An energy chain lies on its side along a stage and needs a tray to slide in. 60 a year. Datum: x from the stage's flank, y from mid-travel, z from the granite.

The chain is 37 mm high on its side and 18 thick. Its moving run is centred at x = 43 and its fixed run at x = 169. Its bend reaches y = 490; the arm that tows it reaches y = -254. A 0.5 mm sliding film goes under it, top at z = 5.3. The fixed end's bracket has its back at x = 179.5, with M3 threads at y = 77, z = 16.8 and 30.8.

The flank is upright up to z = 41. It has M4 threads at y = -240, 0, 240 and 480, and 3 mm pins at y = -120 and 360, all at z = 18. A cable clamp stands on two 4.2 mm press-in standoffs at x = 122 and 168, y = -243. Chain and leads weigh under 1 kg. Dust falls in.

One U-shaped sheet does the whole job: the inner wall screws to the flank, the floor carries the chain, and the outer wall holds its fixed end. Two parallel bends are all it needs, so it is laser-cut and folded from 2.28 mm 5052, which bends without cracking at the 2.5 mm inside radius.

The outer wall's inside face is at x = 179.5, where the bracket's back lies. That leaves 1.5 mm beside the fixed run. A length of 750 mm, from y = -255 to 495, covers the chain's bend and the arm at both ends of travel.

The floor's underside is 2.5 mm above the granite, so the tray hangs from the flank and doesn't rock on the stone. Both walls stop at z = 39, below the top of the upright flank.

Holes are 4.5 mm for the screws and 3.4 mm for pins and bracket screws. The cut edges are broken because leads pass over them, and the sheet is anodised.

The part in FreeCAD (millimetres):

```python
"""Chain tray. The chain slides on its floor, and the fixed run lies along its outer wall.

Here x counts from the stage's middle, so the flank is at x = 280; y and z are the brief's."""

import FreeCAD as App
import Part
from FreeCAD import Vector


def row(n, pitch):
    """n places about zero."""
    return [(k - (n - 1) / 2) * pitch for k in range(n)]


CLEAR = {3: 3.4, 4: 4.5, 5: 5.5, 6: 6.6}
WIDTH = 560
EDGE = WIDTH / 2
PARKED = 22
SIDE_T = 2.28
LEAD_D = 6  # the thickest
COMB_W = 12
COMB_YS = row(2, 46)
CHAIN_R = 63
CHAIN_PITCH = 20
CHAIN_W = 37
TOWED_LINKS = 8
FIXED_LINKS = 9
TRAY_T, TRAY_R, TRAY_Y, TRAY_Z, TRAY_H, TRAY_L, LINER_T = SIDE_T, 2.5, 120, 2.5, 39, 750, 0.5
LINER_Z, EDGE_BREAK = TRAY_Z + TRAY_T + LINER_T, 0.25
CHAIN_X, CHAIN_Z = 323, LINER_Z + CHAIN_W / 2  # the towed run's middle
ANCHOR_Y = 75
ANCHOR_T = 7.5
ANCHOR_ZS = row(2, 14)
FIXED_Y = ANCHOR_Y + PARKED + (TOWED_LINKS - FIXED_LINKS) * CHAIN_PITCH
TRAY_X = CHAIN_X + 2 * CHAIN_R + LEAD_D / 2 + ANCHOR_T
FLANGE_X = EDGE + TRAY_T / 2
TRAY_LINE = [(FLANGE_X, TRAY_H), *[(x, TRAY_Z + TRAY_T / 2) for x in (FLANGE_X, TRAY_X + TRAY_T / 2)], (TRAY_X + TRAY_T / 2, TRAY_H)]
TRAY_SCREWS, TRAY_PINS = ([(EDGE, TRAY_Y + y, 18) for y in ys] for ys in (row(4, 240), row(2, 480)))
STANDOFF_D = 4.2
OUTLET_X, OUTLET_Y = 425, TRAY_Y - TRAY_L / 2 + COMB_W  # a cable clamp takes a pull on the leads where they leave the tray
OUTLET_SCREWS = [(OUTLET_X + x, OUTLET_Y) for x in COMB_YS]


def block(line, y, length, grow):
    """Block along y whose sides and floor lie grow outside line, with its lower edges rounded."""
    (x0, top), (_, floor), (x1, _), _ = line
    box = Part.makeBox(x1 - x0 + 2 * grow, length, top - floor + grow, Vector(x0 - grow, y - length / 2, floor - grow))
    lower = [e for e in box.Edges if abs(e.Length - length) < 1e-3 and e.CenterOfMass.z < (floor + top) / 2]
    return box.makeFillet(TRAY_R + TRAY_T / 2 + grow, lower)


def bent(line, y, length):
    """Sheet along y, whose middle runs through the corners (x, z) of line, from one upright flange to another."""
    sheet = block(line, y, length, TRAY_T / 2).cut(block(line, y, length, -TRAY_T / 2))
    sheet = sheet.makeFillet(TRAY_R, [e for e in sheet.Edges if abs(e.Length - TRAY_T) < 1e-3])  # the flanges' upper corners
    rim = [e for e in sheet.Edges if round(e.Length, 2) not in (TRAY_T, length)]
    return sheet.makeChamfer(EDGE_BREAK, rim)  # all round the cut rim


def side_holes(d, points):
    """Drills along x through a flange whose lower x face holds the points."""
    return [Part.makeCylinder(d / 2, TRAY_T + 2, Vector(x - 1, y, z), Vector(1, 0, 0)) for x, y, z in points]


channel = bent(TRAY_LINE, TRAY_Y, TRAY_L)
holes = side_holes(CLEAR[4], TRAY_SCREWS)
holes += side_holes(CLEAR[3], [(TRAY_X, FIXED_Y, CHAIN_Z + z) for z in ANCHOR_ZS] + TRAY_PINS)
holes += [Part.makeCylinder(STANDOFF_D / 2, TRAY_H, Vector(x, y, 0)) for x, y in OUTLET_SCREWS]
tray = channel.cut(holes)

result = tray
Part.show(result)
```
